- A clear cover for a camera and a lidar that look out through the sloping nose of a robot's electronics pod.
- The nose has eight M4 threads. From the upper inner one, with x outward and v down the slope: (0, 0), (107.2, 0), (214.4, 0), (0, 57.5), (223.4, 57.5), (0, 115), (116.2, 115), (232.4, 115).
- The opening behind starts 9 mm inside the screw lines. A rubber seal 18 mm wide, centred on these lines, lies between.
- The nose is flat for 10 mm outside the screw lines.
- Snow, grit and branches strike it at up to 25 km/h, from -20 to +40 °C.
- One left and one right per robot: 20 a year.

Branches and grit call for a tough clear sheet, so I take 4 mm polycarbonate; glass or acrylic would crack. Bare polycarbonate is soft, though: grit would scratch it and the sun would yellow it until the camera and the lidar see badly. So the sheet is a UV-stabilised grade with a hard coat on both faces, as either may lie outside. The outline is routed from flat sheet.

It follows the screw lines 9 mm outside them. That covers the whole seal, stays on the flat of the nose and leaves 6.5 mm of material beyond each hole. The corners have 8 mm radii.

The holes are 5 mm for M4 screws. Over 232 mm and 40 K, polycarbonate moves about 0.4 mm against an aluminium nose, and the 0.5 mm of play round each screw takes that up without stress at the holes.

The holes are plain, with no countersinks, so the same piece turned over fits the other side.

The part in FreeCAD (millimetres):

```python
"""Window. x runs outward and y up the slope; the upper inner screw, from which the brief measures, is at (332, -15)."""

import math
import FreeCAD as App
import Part
from FreeCAD import Vector

TUB_Y = 320
POD_TOP = 700
POD_Z = 575
ROOF_Y = 558
SEAM_Y = 582
NOSE_ANGLE = 35
WINDOW_T, WINDOW_SCREW_V, WINDOW_SCREW_IN = 4, (15, 130), 12


def nose_edge(down):
    return ROOF_Y + (SEAM_Y - ROOF_Y) * down * math.cos(math.radians(NOSE_ANGLE)) / (POD_TOP - POD_Z)


def window_screws():
    """(x, distance down the nose) of the eight screws."""
    top, bottom = WINDOW_SCREW_V
    rows = [(TUB_Y + WINDOW_SCREW_IN, nose_edge(v) - WINDOW_SCREW_IN - 2, v) for v in (top, (top + bottom) / 2, bottom)]
    return [(y, v) for a, b, v in rows for y in ((a, b) if top < v < bottom else (a, (a + b) / 2, b))]


def window_outline(grow):
    """The line through the window's screws, grown outward."""
    top, bottom = WINDOW_SCREW_V[0] - grow, WINDOW_SCREW_V[1] + grow
    inner, outer = TUB_Y + WINDOW_SCREW_IN - grow, lambda v: nose_edge(v) - WINDOW_SCREW_IN - 2 + grow
    corners = [(inner, top), (inner, bottom), (outer(bottom), bottom), (outer(top), top), (inner, top)]
    return Part.makePolygon([Vector(y, -v, 0) for y, v in corners])


def make_window():
    window = Part.Face(window_outline(9)).extrude(Vector(0, 0, WINDOW_T))
    corners = [e for e in window.Edges if e.BoundBox.ZLength > WINDOW_T / 2]
    window = window.makeFillet(8, corners)
    holes = [Part.makeCylinder(2.5, WINDOW_T + 2, Vector(y, -v, -1)) for y, v in window_screws()]
    return window.cut(holes)


result = make_window()
Part.show(result)
```
